Fine height on a rifle rest comes from a threaded ram that cannot turn. The part described here turns round it, carries it, and is pushed by one finger.

- Datum: the top of the column's 50 mm collar, z = 0, on the ram's axis.
- Ram: M20 × 2.
- A needle thrust bearing, 35 mm outside and 4 mm high, lies on the collar. The part rests on it, must centre on it, and must not rub on the collar.
- Six steel dowels, 6 × 32 mm, serve as finger spokes. They are evenly spaced, with axes at z = 8.5 and outer ends 54 mm from the ram's axis.
- At the lowest setting a nut on the ram, 30 mm across flats, lands on the part's top face at z = 15.
- Load: up to 131 N down in use, 281 N with a hand leaning on the head; 5 Nm when forced against a stop, possibly through one spoke.
- Damp, oily surroundings. Yearly need: 300.

The part is a nut, a bearing seat and a spoke hub in one. It is turned from free-cutting steel and blackened. Thread and bearing seat are cut in one chucking, so that the load sits square on the needles.

A recess 35.2 mm wide and 3.5 mm deep centres the 4 mm bearing and keeps the wheel 0.5 mm off the collar. The wheel is 14.5 mm thick, which brings its top to z = 15 and leaves 11 mm of thread, five and a half turns.

The spokes are pressed into 5.98 mm holes, 6.5 mm deep, in a 57 mm rim. With 5 Nm on one spoke, its tip sees 93 N and the hole about 65 MPa, which suits steel. The holes stop 4.4 mm outside the recess's wall and pass 1.5 mm above its floor.

The model, in CadQuery:

```python
"""Wheel. Its origin is the middle of its underside, 0.5 mm above the collar's top, the brief's datum.

hub_z1, collar_top and wheel_z are heights above the bench, with the column right down.
"""

import cadquery as cq

edge = 0.5
hub_z1 = 70
collar_h = 16
collar_top = hub_z1 + collar_h
ram_d = 20
bearing_h = 4
recess_d = 35.2
wheel_z, wheel_d, wheel_t = collar_top + 0.5, 57, 14.5
wheel_recess = collar_top + bearing_h - wheel_z
spokes = 6
spoke_hole_d = 5.98
spoke_r = 22
spoke_h = 8

wheel = (
    cq.Workplane("XY")
    .circle(wheel_d / 2)
    .extrude(wheel_t)
    .faces("<Z").edges().chamfer(edge)
    .faces(">Z").edges().chamfer(1)
    .faces("<Z").workplane()
    .cboreHole(ram_d, recess_d, wheel_recess)
)

spoke_hole = (
    cq.Workplane("YZ", origin=(spoke_r, 0, spoke_h))
    .circle(spoke_hole_d / 2)
    .extrude(wheel_d / 2)
)
for k in range(spokes):
    wheel = wheel.cut(spoke_hole.rotate((0, 0, 0), (0, 0, 1), 360 * k / spokes))

result = wheel
```
